Six joints in each gazebo's cedar beams are half laps, held by four M8 × 30 button-head bolts. The 14 mm heads would sit on bare softwood on the side that everyone sees. Design what goes under them.

Take the middle of the joint as datum. The bolts are at ±45 mm along the beam and ±30 mm up. The beam's face is 120 mm high. The nuts sit in the far side of the beam: their thread starts 20.5 mm behind the visible face, and I want 8 mm of it engaged.

Each bolt is pulled up to about 1 kN. Under full snow the joint bends with roughly 240 N·m, which puts about 1.1 kN across each bolt. It stands in rain and sun. Yearly need: 12,000.

A 14 mm head over a 9 mm hole bears on only 90 mm². At 1 kN that is 11 MPa, and cedar crushes across the grain at about 3 MPa. One plate under all four heads gives each about 3,500 mm². Spread evenly that would be 0.3 MPa, but 1.5 mm of steel, all that the thread allows, bends too easily to reach so far. It needn't: at 3 MPa, 1 kN takes 333 mm² besides the hole, which is a disc of 22.5 mm, or 4.2 mm past the head's edge. Pressing on that rim, the cedar bends the steel with about 38 N·mm per mm of the head's edge, or 100 MPa, and mild steel yields at 235 MPa. So the plate keeps the cedar from crushing, but without the tenfold margin of an even spread.

The thread limits the thickness. The bolt is 30 mm long, the nut starts at 20.5 mm and needs 8 mm, so 1.5 mm is left. I use exactly that, in mild steel.

The plate is 120 × 120 mm: as high as the beam, and 15 mm past the bolt centres at the ends. Corners are rounded to 2 mm, so they don't cut hands and they hold their coating. The holes are 9 mm, for play on an M8 bolt.

It is flat, with one outline and four holes, so at 12,000 a year it is stamped in one tool, tumbled to take off the burr and powder-coated.

The model, in CadQuery:

```python
"""Face plate."""

import cadquery as cq

BEAM_H = 120
SPLICE_PITCH = 90
BOLT_ROWS = 60
FACE_PLATE = 120
CAP_T = 1.5
M8_HOLE = 9

result = (
    cq.Workplane("XY")
    .rect(FACE_PLATE, BEAM_H)
    .extrude(CAP_T)
    .edges("|Z")
    .fillet(2)
    .faces(">Z")
    .workplane(origin=(0, 0, CAP_T))
    .rarray(SPLICE_PITCH, BOLT_ROWS, 2, 2)
    .hole(M8_HOLE)
)
```
